A cargo case hangs from a drone by a tab that rises through its lid. The lid is 1.5 mm sheet and needs stiffening round that opening.

Datum: centre of the lid's underside, z up.

- The lid is flat within x = ±213 and y = ±158.
- The tab is 20 mm along x and 24 mm along y; the lid's opening for it is 20.6 x 31 mm.
- The tab belongs to a yoke, a bar 20 mm wide that runs along y to both sides of the case. It lies directly under this part and reaches 22 mm further down. M4 screws from above enter it at (0, ±85).
- Goods may stand right up to the yoke's underside.
- Two 3 mm stay cords, which stop the open lid, are tied to this part at y = -60, near its x ends, and pull with about 20 N each.
- Needed: 30 a year.

A second sheet under the lid doubles the metal round the opening, and bent edges add the stiffness that a flat doubler lacks. I cut it from 1.5 mm 5052 by laser and bend it on the brake.

It covers 340 x 194 mm, well inside the lid's flat, and eight rivets tie the two sheets together. Its flanges stand only at the x ends, because the yoke leaves through the other two sides. They are 18 mm deep. The yoke's underside lies 23.5 mm below the lid, so the flanges take no height from the goods.

The flanges also hold the stay cords: a 4.1 mm hole in each, 11 mm below the lid, lets a 3 mm cord through. No separate cleats are needed. The opening matches the lid's, and two 4.5 mm holes pass the yoke's screws, which clamp lid, frame and yoke into one stack.

The model, in CadQuery:

```python
"""Cargo frame."""

import cadquery as cq

RIVET_HOLE = 4.1
TAB_L = 24
TAB_PLAY = 0.3
CASE_SHEET = 1.5
CASE_BEND = 2
FRAME_X, FRAME_Y, FRAME_H, FRAME_RIVETS = 170, 97, 18, ((155, 82), (45, 82))
YOKE_T = 20
YOKE_SCREW = 85
STAY_HOLE = 4.1
STAY_Y = -60
STAY_DROP = 11
CLEAR = {3: 3.4, 4: 4.5, 5: 5.5, 6: 6.6, 8: 8.5, 10: 10.5, 12: 12.5}


def corners(x, y):
    return [(i * x, j * y) for i in (1, -1) for j in (1, -1)]


def bent_block(x, y, top, r):
    """A block from the frame's lower edge up to top, its two long upper edges rounded."""
    return (
        cq.Workplane("XY", origin=(0, 0, -FRAME_H))
        .box(2 * x, 2 * y, FRAME_H + top, centered=(True, True, False))
        .edges("|Y and >Z")
        .fillet(r)
    )


def tab_slot():
    return (
        cq.Workplane("XY")
        .box(YOKE_T + 2 * TAB_PLAY, TAB_L + 7, 2 * CASE_SHEET)
        .edges("|Z")
        .fillet(3)
    )


FRAME_HOLES = [p for x, y in FRAME_RIVETS for p in corners(x, y)]
YOKE_SCREWS = [(0, YOKE_SCREW), (0, -YOKE_SCREW)]


def make_cargo_frame():
    inside = bent_block(FRAME_X - CASE_SHEET, FRAME_Y, -CASE_SHEET, CASE_BEND)
    stay_holes = (
        cq.Workplane("YZ", origin=(-FRAME_X, 0, 0))
        .center(STAY_Y, -STAY_DROP)
        .circle(STAY_HOLE / 2)
        .extrude(2 * FRAME_X)
    )
    return (
        bent_block(FRAME_X, FRAME_Y, 0, CASE_BEND + CASE_SHEET)
        .cut(inside)
        .cut(tab_slot())
        .cut(stay_holes)
        .faces(">Z")
        .workplane(origin=(0, 0, 0))
        .pushPoints(YOKE_SCREWS)
        .hole(CLEAR[4], CASE_SHEET)
        .pushPoints(FRAME_HOLES)
        .hole(RIVET_HOLE, CASE_SHEET)
    )


result = make_cargo_frame()
```
